The right wing of a 1,050 mm airplane needs its roll surface, 3,000 a year. It continues the wing's section behind a straight hinge axis that lies 4 mm above the flat underside. The wing is between 7.5 and 9 mm thick there, and its trailing edge runs 30.5 mm behind the axis. The gap in the wing is 287.4 mm long. The wing's face starts 0.4 mm ahead of the axis and slopes forward by 18 degrees above and below it.

Distances run outward from a point 1.2 mm outside the gap's inner end. Pinned hinge points sit at 11, 83, 179 and 273 mm, each with a leg 2 mm thick and 12.5 mm long for this part. A control horn mounts underneath at 93.5 mm; it has a 10 x 15 mm base and a spike 2.4 mm thick, 6 mm long and 2.4 mm deep, which starts 9 mm behind the hinge. The surface swings 20 degrees each way against up to 0.04 N m of air load, outdoors and in wet grass.

Light weight at the trailing edge matters more than strength here, since 0.04 N m is spread along the whole surface. Moulded bead foam does it, parted in the middle plane.

The part is 285 mm long, which leaves 1.2 mm free at each end. Its trailing edge is 3 mm thick so that the beads fill it. The front face is a V that falls back by 18 degrees above and below the axis. The wing's face slopes as much the other way, so 36 degrees are open on each side, enough for the 20 degrees of swing.

Four holes of 2.1 mm, 12.5 mm deep and countersunk at the mouth, take the hinge legs with glue. They are drilled in a jig after moulding, so that all four lie on one axis. The slot for the horn's spike is moulded in, with 0.1 mm of glue gap round it. Opposite the horn the upper face carries a raised pad.

The part in CadQuery (millimetres):

```python
"""Aileron right, mirrored from the left one.

It lies where it sits on the airplane: x runs along the left wing from the middle, y aft from the nose, z up from the belly.
The brief's distances start at x = -201 and run toward -x.
"""

import math
import cadquery as cq

PLAY = 0.1  # glue gap round what is set in foam
INCIDENCE = 0.044  # slope of the flat underside
AIRFOIL_NOSE = [(0.25, 0), (0.12, 0.015), (0.04, 0.06), (0.012, 0.12), (0, 0.24)]  # shares of chord and thickness
AIRFOIL_TOP = [(0.012, 0.4), (0.04, 0.58), (0.1, 0.79), (0.2, 0.96), (0.3, 1), (0.45, 0.93), (0.6, 0.76), (0.8, 0.4), (1, 0)]
LAND = 3  # trailing edges that the beads can fill
WING = [(198, 218.5, 378, 63.7, 18.5, LAND), (489, 224, 352, 73, 13.5, LAND)]
AILERON_X, AILERON_CHORD, AILERON_HORN_X = (201, 486), 30.5, 294.5
AILERON_HINGES, AILERON_DEPTH, AILERON_TAPER = (212, 284, 380, 474), 4, 0.085  # x; the axis above the underside; slope of the middle line
HINGE_D = 2
HINGE_LEG = 12.5
HINGE_GAP = 0.4
HINGE_BEVEL = 18
HINGE_HOLE = (HINGE_D + PLAY, HINGE_LEG, 4.6)  # diameter, depth, countersink
HORN_T = 2.4
HORN_SPIKE = (9, 15, 2.4)
PAD = (18, 6, 24, 1)  # width, front, rear, height


def slope(degrees):
    return math.tan(math.radians(degrees))


def airfoil(x, le, te, base, thick, land):
    """A flat-bottomed wing section."""
    def at(f, h):
        return le + f * (te - le), base + (1 - f) * (te - le) * INCIDENCE + h

    points = [at(f, h * thick) for f, h in AIRFOIL_NOSE] + [at(f, h * thick + land * (max(f - 0.3, 0) / 0.7) ** 2) for f, h in AIRFOIL_TOP]
    shape, run = AIRFOIL_NOSE + AIRFOIL_TOP, [0]
    for a, b in zip(shape, shape[1:]):
        run.append(run[-1] + math.hypot(b[0] - a[0], (b[1] - a[1]) / 8) ** 0.8)
    return cq.Workplane("YZ", origin=(x, 0, 0)).spline(points, parameters=run).lineTo(*at(1, 0)).close().val()


def between(rows, at, column):
    """A column of the rows, at a place between the two of them."""
    a, b = rows
    return a[column] + (b[column] - a[column]) * (at - a[0]) / (b[0] - a[0])


def hinge(x, height=AILERON_DEPTH):
    """The point above the underside where the aileron is hinged."""
    return cq.Vector(x, between(WING, x, 2) - AILERON_CHORD, between(WING, x, 3) + AILERON_CHORD * INCIDENCE + height)


# directions along the hinge, away from the underside and aft
start = hinge(AILERON_X[0])
axis = (hinge(AILERON_X[1]) - start).normalized()
up = axis.cross(cq.Vector(0, 1, -INCIDENCE)).normalized()
aft = up.cross(axis)
middle_aft = (aft - up * AILERON_TAPER).normalized()
foot = hinge(AILERON_HORN_X, 0)

wing_skin = cq.Workplane(obj=cq.Solid.makeLoft([airfoil(*r) for r in WING], True))

# all that lies aft of the moving face of the hinge's two V grooves
lip = HINGE_GAP + 25 * slope(HINGE_BEVEL)
wedge = (
    cq.Workplane(cq.Plane(start, middle_aft, axis))
    .polyline([(HINGE_GAP, 0), (lip, 25), (70, 25), (70, -25), (lip, -25)])
    .close()
    .extrude(320, both=True)
)
span = cq.Workplane("XY").box(AILERON_X[1] - AILERON_X[0], 100, 50, centered=False).translate((AILERON_X[0], 300, 50))

# the raised pad opposite the horn
width, y0, y1, high = PAD
shrink = 2 * (high + 1) * slope(35)
pad = (
    cq.Workplane(cq.Plane(foot + up * 8.6, axis, up + aft * 0.17))
    .workplane(offset=-1)
    .center(0, (y0 + y1) / 2)
    .rect(width, y1 - y0)
    .workplane(offset=high + 1)
    .rect(width - shrink, y1 - y0 - shrink)
    .loft(ruled=True)
)

# the slot for the horn's spike
y0, y1, deep = HORN_SPIKE
slot_x, slot_y = HORN_T + 2 * PLAY, y1 - y0 + 2 * PLAY
flare = 2 * (deep + PLAY + 1) * slope(3)
spike_slot = (
    cq.Workplane(cq.Plane(foot, axis, up))
    .workplane(offset=-1)
    .center(0, (y0 + y1) / 2)
    .rect(slot_x + flare, slot_y + flare)
    .workplane(offset=deep + PLAY + 1)
    .rect(slot_x, slot_y)
    .loft(ruled=True)
)

aileron = wing_skin.intersect(wedge.intersect(span)).union(pad).cut(spike_slot)

# holes for the hinge points, drilled from the hinge's axis
d, deep, wide = HINGE_HOLE
left = (
    aileron.copyWorkplane(cq.Workplane(cq.Plane(start, axis, middle_aft * -1)))
    .pushPoints([((hinge(x) - start).dot(axis), 0) for x in AILERON_HINGES])
    .cskHole(d, wide + 2 * HINGE_GAP, 90, deep + HINGE_GAP)
)

result = left.mirror("YZ")
```
